An 8 mm ceramic ball rests on this part and closes the inlet of a spin coater's resist pump, which presses back with up to 0.49 MPa. It screws into a valve body 20 mm across that has, from its mouth, an M16 × 1 thread 7 mm long, a 3 mm relief and, at 10 mm depth, a flat face to be sealed outside a 12.6 mm circle, with the seated ball's centre 1.66 mm beyond that face; on the same axis its other end takes the bottle's 6.35 mm tube, held by a 7/16-20 compression nut with 9 mm of thread and a 60° ferrule 8.6 mm across. Resist and PGMEA flow through at 20 to 25 °C, and 120 are needed a year.

Two seals are needed at one end, for the ball and for the body, and a tube joint at the other. One piece turned from PCTFE does all three: it withstands resist and PGMEA, and is firm enough for threads.

A 90° cone, 8 mm wide at its mouth and 4 mm at the bore, puts the ball's centre where it is asked. The ball touches on a 5.66 mm circle, well inside both edges, and the pump presses it there with 0.49 MPa × 25 mm² = 12 N. Round the cone the flat end reaches 14.6 mm, so it seals on a ring 1 mm wide outside the 12.6 mm circle. The collar stops 0.2 mm short of the body's mouth, so that the end face seats first.

The tube enters a 6.4 mm socket behind a 60° cone for the ferrule. The socket ends 1 mm before the thread's relief, where it would thin the wall.

The model, in CadQuery:

```python
"""Inlet valve seat. It takes the pick-up tube under a compression nut, 7/16-20."""

import math
import cadquery as cq

RELIEF, RELIEF_W, THREAD_LEAD = 0.8, 2, 0.7  # depth and width of the relief, and the chamfer, of both threads, M16 x 1 and 7/16-20
FERRULE = 8.6
FERRULE_ANGLE = 60
UNION_THREAD = 11.11
RESIST_WAY = 4
CHECK_D = 20
CHECK_COLLAR = 8
CHECK_FLATS = 17
CHECK_THREAD = 16
CHECK_NOSE = 10
TUBE_STUD = 11
TUBE_SOCKET = (6.4, 8)
BALL_D = 8
SEAT_FOOT = -CHECK_NOSE - CHECK_COLLAR
SEAT_FLATS_Z = -12


def stud(d, root, tip):
    """The profile of a thread, from the relief at its shoulder to the chamfer at its tip."""
    r, way = d / 2, math.copysign(1, tip - root)
    return [(r - RELIEF, root), (r - RELIEF, root + way * RELIEF_W), (r, root + way * RELIEF_W), (r, tip - way * THREAD_LEAD), (r - THREAD_LEAD, tip)]


def ferrule(d, at):
    """The cone of a ferrule or of its seat."""
    height = d / 2 / math.tan(math.radians(FERRULE_ANGLE / 2))
    return cq.Workplane(obj=cq.Solid.makeCone(d / 2, 0, height, pnt=cq.Vector(*at), dir=cq.Vector(0, 0, 1)))


def spanner_flats(z0, z1, flats=CHECK_FLATS):
    return (
        cq.Workplane("XY", origin=(0, 0, z0))
        .pushPoints([(0, side * flats * 0.75) for side in (-1, 1)])
        .rect(2 * flats, flats / 2)
        .extrude(z1 - z0)
    )


def make_valve_seat(*tail):
    """Its nose seals on z = 0; tail: the profile under its collar."""
    r, way, collar = CHECK_D / 2, RESIST_WAY / 2, -CHECK_NOSE - 0.2
    profile = [
        (way, way - BALL_D / 2),
        (BALL_D / 2, 0),
        *stud(CHECK_THREAD, collar, 0)[::-1],
        (r, collar),
        (r, SEAT_FOOT),
        *tail,
        (way, tail[-1][1]),
    ]
    return (
        cq.Workplane("XZ")
        .polyline(profile)
        .close()
        .revolve(360, (0, 0), (0, 1))
        .cut(spanner_flats(SEAT_FOOT, SEAT_FLATS_Z))
    )


tip = SEAT_FOOT - TUBE_STUD
socket_d, socket_depth = TUBE_SOCKET
socket = cq.Workplane("XY", origin=(0, 0, tip)).circle(socket_d / 2).extrude(socket_depth)

result = (
    make_valve_seat(*stud(UNION_THREAD, SEAT_FOOT, tip))
    .cut(socket)
    .cut(ferrule(FERRULE, (0, 0, tip)))
)
```
